- A short cross shaft in a robot's wrist: a bevel gear at one end, a spur gear's seat at the other. Each arm has two.
- Distances start where its axis meets that of its mate, a 16-tooth straight bevel gear of module 2.5 at 90°.
- Bearings 20 × 37 × 9 stand at 34 to 43 and 57 to 66, with a spacer between their inner rings and a 0.5 mm shim, bore 20.1, in front.
- The spur gear has a Ø17 bore from 66 to 80 and a keyway for a 5 × 3 × 10 key. A washer and an M6 screw hold it from the end.
- 15 N m peak, about 3,200 rpm at most.
- Soft grease; teeth may be hardened, not ground.
- 1,600 a year.

Making the bevel teeth and shaft in one piece saves a joint where there is no room for one. The part is turned from 16MnCr5 and its teeth are milled.

A Ø24 collar behind the teeth stops at 33.5, so the shim sets the mesh. The Ø20 seat runs through both bearings to 65.5, and Ø17 carries the spur gear. The shaft ends at 79.5, half a millimetre inside the gear. The end screw therefore pulls gear, inner rings, spacer and shim tight against the collar.

Where the Ø20 seat meets the collar, it has a groove 0.3 mm deep and 2 mm wide, from 33.5 to 35.5. A tool leaves a radius in that corner, and without the groove even 0.2 mm would hold the shim's edge some 0.075 mm off the collar. The first bearing keeps 7.5 of its 9 mm of seat.

The Ø17 seat is ground 0.025 mm oversize. That press alone holds roughly 0.1 × 140 MPa × π × 17² × 11/2 ≈ 70 N m, against 15. The key in its 1.9 mm deep slot is the safeguard.

Hardening stops short of the tapped end, so the M6 thread stays tough.

The model, in CadQuery:

```python
"""Cross pinion."""

import math
import cadquery as cq


def polar(radius, angle):
    return radius * math.cos(math.radians(angle)), radius * math.sin(math.radians(angle))


LEAD_IN = 0.5
TIGHT = 0.012
DRILL_POINT = 140
GEAR_PRESS = 0.025

KEY, KEY_DEPTH = (10, 5, 3), 1.9  # DIN 6885-3 A: length, width and height; how deep it lies in the shaft

PRESSURE_ANGLE = math.radians(20)

# Straight bevel teeth with full round roots, on a 45 degree cone whose apex is the origin, the first gap on +X
MODULE, TEETH, WIDTH, FACE = 2.5, 16, 7, 17
BACKLASH = 0.1  # off each gear: half of it may go in hardening
CONE = MODULE * TEETH / math.sqrt(2)

HEAD_FLOOR = 34
CHEEK_OUT = 66
SHIM = 0.5
SPUR_BORE, SPUR_END = 17, 80
CROSS_END = SPUR_END - 0.5
RELIEF_DEPTH, RELIEF_WIDTH = 0.3, 2  # the groove at the collar, which keeps the tool's radius from under the shim
TAP, TAP_DRILL, TAP_DEPTH, DRILL_DEPTH = 6, 5, 12, 15


def half_gap(radius):
    """Half the angle of an involute tooth gap at a radius."""
    teeth = TEETH * math.sqrt(2)
    roll = math.acos(min(1, CONE * math.cos(PRESSURE_ANGLE) / radius))
    return math.degrees(math.pi / 2 / teeth + BACKLASH / 2 / CONE + math.tan(roll) - roll - math.tan(PRESSURE_ANGLE) + PRESSURE_ANGLE)


def heel(height):
    """(radius, z) at the teeth's outer end, at a height above the pitch cone."""
    return cq.Vector((CONE + height) / math.sqrt(2), (CONE - height) / math.sqrt(2))


def flank():
    """(across, height) at the root's middle, the involute's foot, its middle and above the tip."""
    foot, over = CONE * math.cos(PRESSURE_ANGLE), CONE + 1.2 * MODULE
    points = [polar(r, half_gap(r)) for r in (foot, (foot + over) / 2, over)]
    root = foot * (foot - points[0][1]) / points[0][0]  # of the arc that runs smoothly into both flanks
    return [(y, x - CONE) for x, y in ((root, 0), *points)]


def rim(k):
    """The outline of a tooth gap, scaled by k from the cone's apex."""
    root, foot, middle, over = [(x * k, y * k) for x, y in flank()]
    centre = k * CONE / math.sqrt(2)
    return (
        cq.Workplane(cq.Plane((centre, 0, centre), (0, 1, 0), (-1, 0, -1)))
        .moveTo(-over[0], over[1])
        .threePointArc((-middle[0], middle[1]), (-foot[0], foot[1]))
        .threePointArc(root, foot)
        .threePointArc(middle, over)
        .close()
        .val()
    )


# The turned blank, with its square outer corners chamfered
tip, root = heel(0.95 * MODULE), heel(-1.6 * MODULE)
toe = tip * (1 - WIDTH / CONE)
along = tip.normalized() * LEAD_IN
back = cq.Vector(-1, 1).normalized() * LEAD_IN
collar = HEAD_FLOOR - SHIM
seat = (20 + TIGHT) / 2
relief = seat - RELIEF_DEPTH
shoulder = CHEEK_OUT - 0.5
end = (SPUR_BORE + GEAR_PRESS) / 2

pinion = (
    cq.Workplane("XZ")
    .polyline([
        (0, FACE),
        (toe.x + toe.y - FACE, FACE),
        toe + back,
        toe + along,
        tip - along,
        tip + back,
        root,
        (12, root.y),
        (12, collar - LEAD_IN),
        (12 - LEAD_IN, collar),
        (relief, collar),
        (relief, collar + RELIEF_WIDTH),
        (seat, collar + RELIEF_WIDTH),
        (seat, shoulder - LEAD_IN),
        (seat - LEAD_IN, shoulder),
        (end, shoulder),
        (end, CROSS_END - LEAD_IN),
        (end - LEAD_IN, CROSS_END),
        (0, CROSS_END),
    ])
    .close()
    .revolve(360, (0, 0, 0), (0, 1, 0))
)

# Teeth
gap = cq.Workplane(obj=cq.Solid.makeLoft([rim(0.93 - WIDTH / CONE), rim(1.05)], True))
for k in range(TEETH):
    pinion = pinion.cut(gap.rotate((0, 0, 0), (0, 0, 1), 360 * k / TEETH))

# Key slot on +X
key_slot = (
    cq.Workplane("YZ", origin=(SPUR_BORE / 2 - KEY_DEPTH, 0, (CHEEK_OUT + SPUR_END) / 2))
    .slot2D(KEY[0], KEY[1], 90)
    .extrude(KEY_DEPTH + 0.5)
)

# Tapped hole in the end
tapped_hole = (
    cq.Workplane("XZ", origin=(0, 0, CROSS_END))
    .polyline([
        (0, 0),
        (TAP / 2, 0),
        (TAP / 2, -TAP_DEPTH),
        (TAP_DRILL / 2, -TAP_DEPTH),
        (TAP_DRILL / 2, -DRILL_DEPTH),
        (0, -DRILL_DEPTH - TAP_DRILL / 2 / math.tan(math.radians(DRILL_POINT / 2))),
    ])
    .close()
    .revolve(360, (0, 0, 0), (0, 1, 0))
)

result = pinion.cut(key_slot).cut(tapped_hole)
```
